This plate closes the quadcopter's centre frame from above and carries its electronics. Measure from its centre, nose toward −y.

M4 holes: four arm roots on the diagonals, 111.4 and 149.7 mm out, 13 to each side; leg sockets at x ±107 and ±119, y ±8; spacers at (±62, ±116); canopy posts at (±82, 160).

M3 holes: antenna mast at (±3.6, −74), which sets the compass's heading; main fuse at (±24, 138), a 60 × 24 mm block hung underneath.

Leads rise from the board below at (±42, −8) and (−42, 8), with plugs up to 8.5 mm wide. One 2 mm signal lead per arm passes on each diagonal, 76 mm out. Taped on top are two regulators, 24 × 50, at x ±76, a radio, 30 × 53, at (−38, 98), and a receiver, 47 × 26, at (0, −105). The flight controller stands on 12 mm feet at (±15, ±32).

A hard landing pushes each leg socket inward with about 4.6 kN and bends the plate beside it. Yearly need: 20.

Laser cutting suits a flat plate with this many holes. At an estimated 250 MPa, 6061-T6 with its 276 MPa just holds at 2 mm. The margin is thin, and a drop test has to prove it.

The main outline is a 252 mm square with its corners cut to 322 mm across. At the rear I add only what is asked for: two ears 18 mm wide for the canopy posts, and a 62 mm tab that covers the fuse.

The mast's two holes are 3.1 mm, not the usual 3.4, so that its screws cannot let the compass turn far. Two windows of 22 × 44 mm let the board's plugs and leads through, and four 12 mm holes pass the signal leads.

Five more windows, four near the sides and one behind the centre, only save weight: about 28 g. The diagonals between root and centre keep their metal, apart from the signal holes.

The part in CadQuery (millimetres):

```python
"""Top plate."""

import math
import cadquery as cq

SIDES = (-1, 1)
CLEAR = {3: 3.4, 4: 4.5}  # clearance holes
KNOB_X = 82
KNOB_Y = 160
PLATE_T, PLATE_GAP, PLATE_HALF, PLATE_DIAGONAL = 2, 40, 126, 161
ROOT_R = 133
PLATE_SPACERS = [(62 * sx, 116 * sy) for sy in SIDES for sx in SIDES]
SIGNAL_WAY_R, SIGNAL_WAY_D = 76, 12
RISE = 7
AZIMUTHS = (225, 135, 45, 315)  # front right, rear right, rear left, front left
FLANGE_X = 19
ROOT_SCREW_Y = 13
SOCKET_SCREW_X = (107, 119)
SOCKET_SCREW_Y = 8
MAST_Y = -74
FOOT_SCREWS = [(3.6 * s, 0) for s in SIDES]
SNUG = 3.1
SMALL_X = 42
FUSE = (60, 24, 22)
FUSE_Y = 138
FUSE_SCREW_X = 24


def cos(degrees):
    return math.cos(math.radians(degrees))


def sin(degrees):
    return math.sin(math.radians(degrees))


def tan(degrees):
    return math.tan(math.radians(degrees))


def point(azimuth, x, y):
    return (x * cos(azimuth) - y * sin(azimuth), x * sin(azimuth) + y * cos(azimuth))


def windows(body, rows):
    """Round-cornered openings (x, y, width, height) in the body, on both sides of x = 0."""
    for x, y, w, h in rows:
        opening = (
            cq.Workplane("XY")
            .pushPoints(list({(x, y), (-x, y)}))
            .rect(w, h)
            .extrude(PLATE_T)
            .edges("|Z")
            .fillet(min(8, 0.4 * min(w, h)))
        )
        body = body.cut(opening)
    return body


def root_screws(side):
    """Where a root's screws pass the upper (1) or lower (-1) plate, level, from the root's middle."""
    return [(s * FLANGE_X / cos(RISE) - side * PLATE_GAP / 2 * tan(RISE), t * ROOT_SCREW_Y) for s in SIDES for t in SIDES]


def plate_screws(side):
    roots = [point(a, ROOT_R + x, y) for a in AZIMUTHS for x, y in root_screws(side)]
    return roots + [(s * x, t * SOCKET_SCREW_Y) for s in SIDES for x in SOCKET_SCREW_X for t in SIDES] + PLATE_SPACERS


KNOBS = [(s * KNOB_X, KNOB_Y) for s in SIDES]


def plate_outline():
    near = PLATE_DIAGONAL * math.sqrt(2) - PLATE_HALF
    return [point(a, x, y) for a in (0, 90, 180, 270) for x, y in ((PLATE_HALF, near), (near, PLATE_HALF))]


# ears for the canopy posts
ears = (
    cq.Workplane("XY")
    .pushPoints([(s * KNOB_X, (PLATE_HALF + KNOB_Y) / 2) for s in SIDES])
    .rect(18, KNOB_Y - PLATE_HALF + 18)
    .extrude(PLATE_T)
)
# tab for the fuse
tab = (
    cq.Workplane("XY")
    .center(0, (PLATE_HALF + FUSE_Y) / 2)
    .rect(FUSE[0] + 2, FUSE_Y - PLATE_HALF + FUSE[1] + 2)
    .extrude(PLATE_T)
)
plate = (
    cq.Workplane("XY")
    .polyline(plate_outline())
    .close()
    .extrude(PLATE_T)
    .union(ears)
    .union(tab)
    .edges("|Z")
    .fillet(5)
)
plate = windows(plate, [(SMALL_X + 2, 0, 22, 44), (104, 44, 26, 34), (104, -44, 26, 34), (0, 84, 30, 62)])
plate = (
    plate.faces(">Z")
    .workplane(origin=(0, 0, PLATE_T))
    .polarArray(SIGNAL_WAY_R, 45, 360, 4)  # ways for the arms' signal leads
    .hole(SIGNAL_WAY_D)
    .pushPoints(plate_screws(1) + KNOBS)
    .hole(CLEAR[4])
    .pushPoints([(x, MAST_Y + y) for x, y in FOOT_SCREWS])
    .hole(SNUG)
    .pushPoints([(s * FUSE_SCREW_X, FUSE_Y) for s in SIDES])
    .hole(CLEAR[3])
)

result = plate
```
